One control sets a flask heater from OFF to full power, and the user must read its setting from across a bench. Design what the fingers turn; we need 6,000 a year.

The datum is the printed face of the front wall, which is upright and curves away at 100 mm radius. The shaft is 6 mm across, split, and ends 17 mm out from the datum. Its last 7 mm has 18 lengthwise grooves, 0.4 mm wide and 0.25 mm deep, evenly spaced, with one in line with the split. At OFF the split lies along the pointer's line, and the pointer stands 150° left of straight up. Round its root is a hexagon nut, 12.7 mm across flats, standing 1.7 mm proud, and a 9.5 mm threaded bush that ends 7.5 mm out. Both sit in a 19 mm hole in the printed face, which should not be seen.

The shaft turns 300° between stops. A switch click in the first 30° takes up to 80 N mm. Lamps stand 48 mm to either side. The part is wiped with ethanol and must push on without tools.

ABS, injection moulded in a two-plate tool that parts at the back of the skirt, gives the grip, pointer and shaft fit in one piece.

The skirt is 24 mm across and hides the 19 mm hole. Above it the grip is 18 mm across with ten shallow flutes and a 3° taper for release. At 9 mm radius the 80 N mm click needs about 9 N at the fingers. A rib stands out from the grip and runs down to the skirt as the pointer, with a shorter one opposite. The ribs alone cannot be read from across a bench: both are of one colour with the knob, and the pointer reaches only 1.5 mm further at the skirt and 0.3 mm at the top, so at 180° from OFF the shorter rib would seem to show OFF while the flask heats. The black cap therefore bears a white line, 2 mm wide and 7 mm long, from its centre to its edge on the pointer's side. From 2 m away its width spans 2 / 2000 = 0.001 rad, or 3.4 minutes of arc, and a normal eye resolves about 1. The line is pad-printed after moulding, in a two-part ink that withstands ethanol. Both ribs end within the skirt's outline, so the printing jig keys on them from above: a plate laid over the grip, down to the skirt, has room for the longer rib on one side only, as a line printed on the wrong side would itself show OFF while the flask heats. The knob is 21 mm high.

Behind, it is cored to a wall of 1.5 mm under the flutes, about 2.1 mm between them and up to 2.9 mm at the skirt's slope, which also clears the nut and bush. The central hub takes 6 mm of the shaft in a 6.05 mm bore. Six ribs, 0.35 mm wide, slide into the shaft's grooves and are crushed 0.1 mm on their floors. That takes up play and carries the torque: 80 / 3 / 6 = 4.4 N per rib. A shoulder stops the shaft's end, which keeps the skirt 1 mm off the wall.

The part in CadQuery (millimetres):

```python
"""Knob. The origin is on the shaft's axis at the back of the skirt, 1 mm out from the printed face; z points outward and y along the pointer."""

import cadquery as cq
from math import radians, sqrt, tan

SHEET = 0.8
BASE_R = 100
WALL_R = BASE_R - SHEET
FILM = 0.3
FACE_R = BASE_R + FILM
KNOB_GAP = 1
KNOB_D, KNOB_H, KNOB_SKIRT_H = 24, 21, 4
GRIP_D, GRIP_TAPER, FLUTES, FLUTE_R, FLUTE_DEEP, CAP_R, CAP_DEEP = 18, 3, 10, 3, 0.6, 70, 0.3
POINTER = (KNOB_SKIRT_H / 2, 2.6, 11.5, 10), (KNOB_H - 1, 2, 9.3, 9)  # height, width, and reach of its nose and its tail
KNOB_WALL, KNOB_ROUND, HUB_WALL, HUB_L, HUB_BORE = 1.8, 0.5, 1.2, 6, 6.05
RIBS, RIB_W, RIB_CRUSH = 6, 0.35, 0.1  # they key into the shaft's splines and are crushed on their floors
TOOTHED_D = 15
TOOTHED_T = 0.6
SHAFT_D = 6
SHAFT_END = 19
SPLINES = 18
SPLINE_DEEP = 0.25
POT_R = sqrt(WALL_R**2 - (TOOTHED_D / 2) ** 2) - TOOTHED_T  # from the housing's axis to the potentiometer's face, behind the wall and a toothed washer; SHAFT_END counts from there

top, seat = KNOB_H - KNOB_WALL, POT_R + SHAFT_END - FACE_R - KNOB_GAP

# skirt
knob = (
    cq.Workplane("XZ")
    .polyline([(0, 0), (KNOB_D / 2, 0), (KNOB_D / 2 - 0.1, KNOB_SKIRT_H / 2), (GRIP_D / 2 + 0.5, KNOB_SKIRT_H), (0, KNOB_SKIRT_H)])
    .close()
    .revolve(360, (0, 0, 0), (0, 1, 0))
)

# fluted grip
flutes = (
    cq.Sketch()
    .circle(GRIP_D / 2)
    .parray(GRIP_D / 2 + FLUTE_R - FLUTE_DEEP, 90 + 180 / FLUTES, 360, FLUTES)
    .circle(FLUTE_R, mode="s")
    .reset()
)
grip = (
    cq.Workplane("XY", origin=(0, 0, KNOB_SKIRT_H))
    .placeSketch(flutes)
    .extrude(KNOB_H - KNOB_SKIRT_H - 1, taper=GRIP_TAPER)
)
knob = knob.union(grip)

# cap
knob = knob.union(cq.Solid.makeCone(GRIP_D / 2 - 1.5, GRIP_D / 2 - 2, 1, cq.Vector(0, 0, KNOB_H - 1)))

# pointer
sections = [
    cq.Sketch().push([(0, (nose - tail) / 2)]).rect(width, nose + tail).reset().moved(cq.Location((0, 0, z)))
    for z, width, nose, tail in POINTER
]
knob = knob.union(cq.Workplane("XY").placeSketch(*sections).loft())

# cored out round the nut and the hub
core = (
    cq.Sketch()
    .polygon([(0, 0), (KNOB_D / 2 - KNOB_WALL, 0), (GRIP_D / 2 - KNOB_WALL - 0.2, KNOB_SKIRT_H - KNOB_WALL),
              (GRIP_D / 2 - KNOB_WALL - 1.2, top), (0, top), (0, 0)])
    .vertices(cq.selectors.BoxSelector((1, 1, -1), (KNOB_D, KNOB_H, 1)))
    .fillet(KNOB_ROUND)
    .reset()
)
knob = knob.cut(cq.Workplane("XZ").placeSketch(core).revolve(360, (0, 0, 0), (0, 1, 0)))

# hub
hub_r, hub_h = SHAFT_D / 2 + HUB_WALL, top - seat + HUB_L
knob = knob.union(
    cq.Solid.makeCone(hub_r, hub_r - hub_h * tan(radians(0.5)), hub_h, cq.Vector(0, 0, top), cq.Vector(0, 0, -1))
)
reach = hub_r + 0.5
knob = knob.edges(
    cq.selectors.BoxSelector((-reach, -reach, top - 0.1), (reach, reach, top + 0.1), boundingbox=True)
).fillet(KNOB_ROUND)

# bore, with a shoulder for the shaft's end
knob = knob.cut(cq.Solid.makeCone(HUB_BORE / 2 + 0.06, HUB_BORE / 2, HUB_L, cq.Vector(0, 0, seat - HUB_L)))
knob = knob.cut(cq.Solid.makeCone(SHAFT_D / 2 - 0.7, SHAFT_D / 2 - 0.9, top - seat, cq.Vector(0, 0, seat)))
reach = HUB_BORE / 2 + 0.5
knob = knob.edges(
    cq.selectors.BoxSelector((-reach, -reach, seat - HUB_L - 0.1), (reach, reach, seat - HUB_L + 0.1), boundingbox=True)
).chamfer(0.3)  # lead-in

# ribs
ribs = (
    cq.Workplane("XY", origin=(0, 0, seat - (HUB_L - 1)))
    .polarArray(SHAFT_D / 2 - SPLINE_DEEP - RIB_CRUSH, 180 / SPLINES, 360, RIBS)
    .box(HUB_WALL / 2, RIB_W, HUB_L - 1, centered=(False, True, False))
)
knob = knob.union(ribs)

# dished cap; a white line, 2 wide, is printed on it from the centre to the edge, toward +y
knob = knob.cut(cq.Workplane("XZ", origin=(0, 0, KNOB_H - CAP_DEEP + CAP_R)).sphere(CAP_R))

result = knob
```
